Two lenses gather the light of an LED in a slim projector. This part holds them and lets us set their distance from the LED.

Heights are from the top of the LED's board; the LED's dome reaches 2.1 mm. The projector's housing has a 20.0 mm bore from 1.9 to 8.4 mm, and a 20.4 mm bore above that. A flat-point M2.5 set screw comes in from the side at 5.7 mm.

Both lenses are plano-convex, 16 mm across, 1.5 mm thick at the edge and 4.5 mm in the middle. The dome is 14.4 mm across, and the rim round it is flat. Their curved faces point at each other, almost touching, and the lower flat face belongs at 2.9 mm, adjustable by a quarter of a millimetre. Stray reflections spoil the beam, and the LED gives off nearly 2 W beside it. One per lamp, 1,000 a year.

A short tube does the job, turned from aluminium, which doesn't mind the LED's heat. Black anodising keeps its inside from reflecting.

It is 10 mm long. Each end has a seat 16.1 mm wide and 1.5 mm deep, as deep as the lens's edge, so the flat faces lie flush with the ends. The domes then stand 10 - 2 x 4.5 = 1 mm apart. The bore between the seats is 14.6 mm, so the shoulders cover only the lenses' rims. The lenses are cemented in.

Outside it measures 19.94 mm, which slides in the 20 mm bore with little tilt. The set screw enters a groove 3 mm wide, centred 2.8 mm above the lower end. The 2.5 mm screw leaves 0.25 mm each way for focusing, and any burr it raises stays below the sliding surface.

The model, in FreeCAD:

```python
"""Condenser cell. z = 0 is its lower end, 2.9 mm above the top of the LED's board."""

import FreeCAD as App
import Part
from FreeCAD import Vector

CELL_L = 10
EDGE = 0.3
CELL = [(8.05, 0), (9.97 - EDGE, 0), (9.97, EDGE), (9.97, 1.3), (9.5, 1.3), (9.5, 4.3), (9.97, 4.3),
        (9.97, CELL_L - EDGE), (9.97 - EDGE, CELL_L), (8.05, CELL_L),
        (8.05, CELL_L - 1.5), (7.3, CELL_L - 1.5), (7.3, 1.5), (8.05, 1.5)]

# The half section, turned round the tube's axis.
section = Part.Face(Part.makePolygon([Vector(x, 0, z) for x, z in CELL + CELL[:1]]))
result = section.revolve(Vector(0, 0, 0), Vector(0, 0, 1), 360)

Part.show(result)
```
